- Seals a servo motor's power connector to the hollow casting under it, to IP65.
- Everything is centred on the connector's axis.
- Above: the connector's flange, 41 mm square with 4 mm corner radii. Its body, 31.5 mm across, passes down through the joint.
- Below: a flat cast face with a 32.5 mm opening.
- Four M3 screws on a 31.75 mm square. Round each, the casting has a raised land 5.8 mm across and 0.8 mm high that must touch the flange metal to metal, since it carries the earth connection.
- Workshop air with oil mist; the joint gets warm, and is opened when a connector is replaced.
- Yearly need: 20,000.

The lands hold flange and casting 0.8 mm apart, so the thickness decides the sealing pressure. Sheet of 1 mm is squeezed by 20%, however hard the screws are tightened.

The corner holes are 6 mm, not screw size, so that the 5.8 mm lands pass through and no rubber gets into the earth contact. That leaves 1.6 mm of rubber to the outer edge and 3.6 mm to the central hole, so the ring round the opening stays unbroken. The central hole is 31.7 mm, 0.2 mm over the connector's body, which also centres the gasket during assembly.

Chloroprene stands oil mist and ageing in air, and survives being unscrewed. Since the part is flat with one thickness, it is cut from sheet on a steel-rule die, and no mould has to be paid for.

The model, in CadQuery:

```python
"""Power gasket."""

import cadquery as cq

GASKET_T = 1
GASKET_PLAY = 0.2
POWER = dict(flange=41, holes=31.75, rear=31.5)
SHELL_CORNER_R = 4
TOP_LAND_D = 5.8
LAND_PLAY = 0.2


def receptacle_flange(size, thickness, hole=3.2):
    return (
        cq.Workplane("XY")
        .box(size["flange"], size["flange"], thickness, centered=(True, True, False))
        .edges("|Z")
        .fillet(SHELL_CORNER_R)
        .faces(">Z")
        .workplane(origin=(0, 0, thickness))
        .rect(size["holes"], size["holes"], forConstruction=True)
        .vertices()
        .hole(hole)
    )


def receptacle_gasket(size, **hole):
    return (
        receptacle_flange(size, GASKET_T, **hole)
        .faces(">Z")
        .workplane(origin=(0, 0, GASKET_T))
        .hole(size["rear"] + GASKET_PLAY)
    )


result = receptacle_gasket(POWER, hole=TOP_LAND_D + LAND_PLAY)
```
